Design the outlet of a plant-watering hose that ends on a robot's finger.

1. The hose has a 4 mm bore and is 6.3 mm outside. A crimp ring 4 mm wide closes it on the part.
2. A clip for 6.3 mm round stock, 7 mm long, holds the part on the finger. The clip's middle is 41 mm behind the fingertip, and the outlet must stay behind that tip.
3. The water arrives at about 0.5 bar. At least 5 ml/s should leave, as a jet that can be aimed at a pot.
4. The finger moves constantly and may knock against pots.
5. Tap water, sometimes with plant food in it.
6. Six a year.

Water with plant food rules out plain steel, and six a year rules out a mould. I turn the nozzle from acetal bar: barb and bore from one end, the jet from the other.

The barb is 8 mm long. It starts at 4 mm to enter the hose and swells to 4.8 mm, which stretches the hose by a fifth and leaves room for the crimp ring. The body behind it is 6.3 mm, the size the clip grips. Over the barb the hose swells to about 6.8 mm, so there it and the crimp ring stand slightly proud of the body.

A 3 mm bore runs 22 mm deep, then a short cone narrows it to a 1.5 mm jet. At 0.5 bar that passes about 12 ml/s (0.7 x 1.77 mm² x 10 m/s). The narrow part is about five diameters long, to guide the stream.

At 30 mm overall the nozzle ends well behind the fingertip. Its outer edge is chamfered 0.5 mm against knocks.

The model, in FreeCAD:

```python
"""Nozzle. A barb for hose of 4 mm bore, and a jet at the far end."""

import FreeCAD as App
import Part
from FreeCAD import Vector

ROD_D = 6.3
NOZZLE_L, NOZZLE_BARB, NOZZLE_BORE, NOZZLE_JET, JET_L = 30, 8, 3, 1.5, 8


def turned(*corners):
    """A body of revolution about z, from (radius, z) corners."""
    points = [Vector(r, 0, z) for r, z in corners]
    profile = Part.Face(Part.makePolygon(points + points[:1]))
    return profile.revolve(Vector(0, 0, 0), Vector(0, 0, 1), 360)


r = ROD_D / 2
nozzle = turned((NOZZLE_BORE / 2, 0), (2, 0), (2.4, 2), (2.4, NOZZLE_BARB), (r, NOZZLE_BARB), (r, NOZZLE_L - 0.5), (r - 0.5, NOZZLE_L), (NOZZLE_JET / 2, NOZZLE_L),
                (NOZZLE_JET / 2, NOZZLE_L - JET_L + 0.3 * (NOZZLE_BORE - NOZZLE_JET)), (NOZZLE_BORE / 2, NOZZLE_L - JET_L))

result = nozzle
Part.show(result)
```
